- Outer side and roof of the cover over a gantry's drive motor.
- Datum: x from the machine's middle, y from the beam's middle, z from the gantry's rail seats.
- Flat walls close it in front at y -190 and behind at y 120. A third wall stands at x 978. All are welded to it.
- The motor's top is at z 351. Its plugs reach x 1060, and their leads about x 1102.
- The bed's side cover, at x 1038 to 1040, ends at z 65 as the gantry moves along it. A cable bracket with its top at z 68 passes out underneath.
- People stand beside it, so no sharp upper edge.
- It is shaken at 1 g.
- 600 a year.

Side and roof are one strip of 2 mm DC01, laser-cut and bent once. That leaves no seam along the edge people touch, and the bend gets a 20 mm outer radius.

The side stands at x 1125. Its inner face is then 63 mm from the motor's plugs and 21 mm from their leads. The roof's top is at z 395, which leaves 42 mm over the motor.

The lower edge is at z 69, 4 mm above the side cover and 1 mm above the cable bracket. That is close, but shell and bracket both move with the gantry, so that gap does not change in use. The strip is 310 mm long, to fit between the end walls, and the roof reaches in to x 978. The three welded walls stiffen it, so it needs no hems.

The part in CadQuery (millimetres):

```python
"""End shell. Here y starts from the strip's own middle, which lies at y -35 from the beam's middle; x and z start from the machine's middle and the rail seats."""

import cadquery as cq

SHEET = 2
SKIRT_DIP = 585
Y_RAIL_Z = 520
SEAT_HALF_L = 190
END_IN = 978
END_OUT = 1125
END_TOP = 395
END_REAR = 120
END_R = 20
END_HEM = SKIRT_DIP + 4 - Y_RAIL_Z  # 4 mm higher than the bed's side cover, which stands 83 mm further in; between them the cover is open below

half = (SEAT_HALF_L + END_REAR) / 2
result = (
    cq.Workplane("XZ")
    .moveTo(END_OUT, END_HEM)
    .lineTo(END_OUT, END_TOP - END_R)
    .tangentArcPoint((END_OUT - END_R, END_TOP), relative=False)
    .lineTo(END_IN, END_TOP)
    .lineTo(END_IN, END_TOP - SHEET)
    .lineTo(END_OUT - END_R, END_TOP - SHEET)
    .tangentArcPoint((END_OUT - SHEET, END_TOP - END_R), relative=False)
    .lineTo(END_OUT - SHEET, END_HEM)
    .close()
    .extrude(half, both=True)
)
```
